At the back of a duct crawler's spray block, this cover closes the valve's room against splashes and stops the valve from turning when a spanner tightens the hose fitting in its tail. From the centre of the joint, the housing is 64 × 50 outside, with an eight-sided room 56 × 42 whose corners are cut back by 12 and then rounded to a radius of 13, and M4 threads at ±26, 19 above and below; the valve's tail is 22 across, ends 8 mm behind the joint and has two flats 19 apart over its last 6 mm, and the valve's shoulder stands 3.8 mm inside the joint. A gutter 2 deep in the housing's underside, 13 mm off centre, must drain at this joint; 120 are needed a year.

The valve's own flats do the holding. The outer part of the cap has an opening 22.4 × 19.2, which leaves 0.1 mm at each flat, so the spanner's torque goes into the cap and its four screws and spares the joints further along the valve.

Further in, the opening is round, 22.2 mm, with a 24.4 mm seat for a 22 × 1.5 O-ring. The ring is squeezed from 1.5 to 1.2 mm on the tail and keeps splashes out.

A pilot 3 mm deep follows the room's eight sides with 0.1 mm of play and places the cap. Around it the joint face is set in by 2 mm over a height of 1.5 mm. This leaves an open groove round the block, into which the gutter drains. At 8 mm thick, the cap ends flush with the valve's tail and sinks its screw heads. It is sawn from 6061 bar, milled from both faces and anodised.

The part in build123d (millimetres):

```python
"""Block cap. Origin: the centre of the joint; y is up, z points to the rear."""

import math
from build123d import *

LEAD_IN = 0.5
PILOT_PLAY = 0.2  # milled pilots are so much under their openings
CLEARANCE = {2: 2.4, 3: 3.4, 4: 4.5, 6: 6.6}
BLOCK_W, BLOCK_H = 64, 50
CAP_L = 8
CAP_SEAM = 1.5
SEAM_DEPTH = 2
BLOCK_SCREWS = [(x, z) for x in (-26, 26) for z in (-19, 19)]
BLOCK_SINK_D = 7.5
CAP_SINK = 4.5
ROOM_W, ROOM_H, ROOM_CORNER, ROOM_R = 56, 42, 12, 13  # the eight-sided room inside
BLOCK_PILOT_H = 3
CAP_BORE, CAP_GLAND = 22.2, (24.4, 2)  # O-ring 22 x 1.5
VALVE_FLATS = 19
CAP_KEY, CAP_KEY_DEPTH = (22.4, VALVE_FLATS + PILOT_PLAY, 5), 5.5  # width, height, corner radius: the cap holds these flats against a spanner on the hose fitting
CAP_BORE_DEPTH = 6
UP, DOWN = (Align.CENTER, Align.CENTER, Align.MIN), (Align.CENTER, Align.CENTER, Align.MAX)


def hole(d, depth):
    Cylinder(d / 2, depth, align=DOWN, mode=Mode.SUBTRACT)


def sink(d, mouth):
    """A 90 degree countersink or lead-in at the mouth of a hole."""
    Cone(d / 2, mouth / 2, (mouth - d) / 2, align=DOWN, mode=Mode.SUBTRACT)


def seat(d, depth):
    hole(d, depth)
    sink(d, d + 2 * LEAD_IN)


def facing(way, *points):
    """Places for holes in a face that looks that way."""
    return Locations(*[Plane(origin=p, z_dir=way).location for p in points])


def room_corners(inset=0):
    """Corners and corner radius of the spray block's eight-sided room."""
    a, b, c = ROOM_W / 2 - inset, ROOM_H / 2 - inset, ROOM_CORNER - inset * (2 - math.sqrt(2))
    return [(a, c - b), (a, b - c), (a - c, b), (c - a, b), (-a, b - c), (-a, c - b), (c - a, -b), (a - c, -b)], ROOM_R - inset


def room_outline(z, inset=0):
    corners, radius = room_corners(inset)
    with BuildSketch(Plane.XY.offset(z), mode=Mode.PRIVATE) as outline:
        Polygon(*corners, align=None)
        fillet(outline.vertices(), radius)
    return outline.sketch


def block_end(length, seam, sunk):
    """The cap without its opening: a land that leaves the seam open, an eight-sided pilot and four sunk screw holes."""
    with BuildPart(mode=Mode.PRIVATE) as end:
        with Locations((0, 0, seam)):
            Box(BLOCK_W, BLOCK_H, length - seam, align=UP)
        Box(BLOCK_W - 2 * SEAM_DEPTH, BLOCK_H - 2 * SEAM_DEPTH, seam, align=UP)
        extrude(room_outline(0, PILOT_PLAY / 2), amount=-BLOCK_PILOT_H)
        chamfer(end.edges().group_by(Axis.Z)[0], LEAD_IN)
        with Locations(*[(x, y, length) for x, y in BLOCK_SCREWS]):
            hole(CLEARANCE[4], length)
            hole(BLOCK_SINK_D, sunk)
    return end.part


with BuildPart() as cap:
    add(block_end(CAP_L, CAP_SEAM, CAP_SINK))
    with facing((0, 0, -1), (0, 0, -BLOCK_PILOT_H)):
        hole(CAP_BORE, CAP_BORE_DEPTH)
        seat(*CAP_GLAND)
    with BuildSketch(Plane.XY.offset(CAP_L)):
        RectangleRounded(*CAP_KEY)
    extrude(amount=-CAP_KEY_DEPTH, mode=Mode.SUBTRACT)

result = cap.part
```
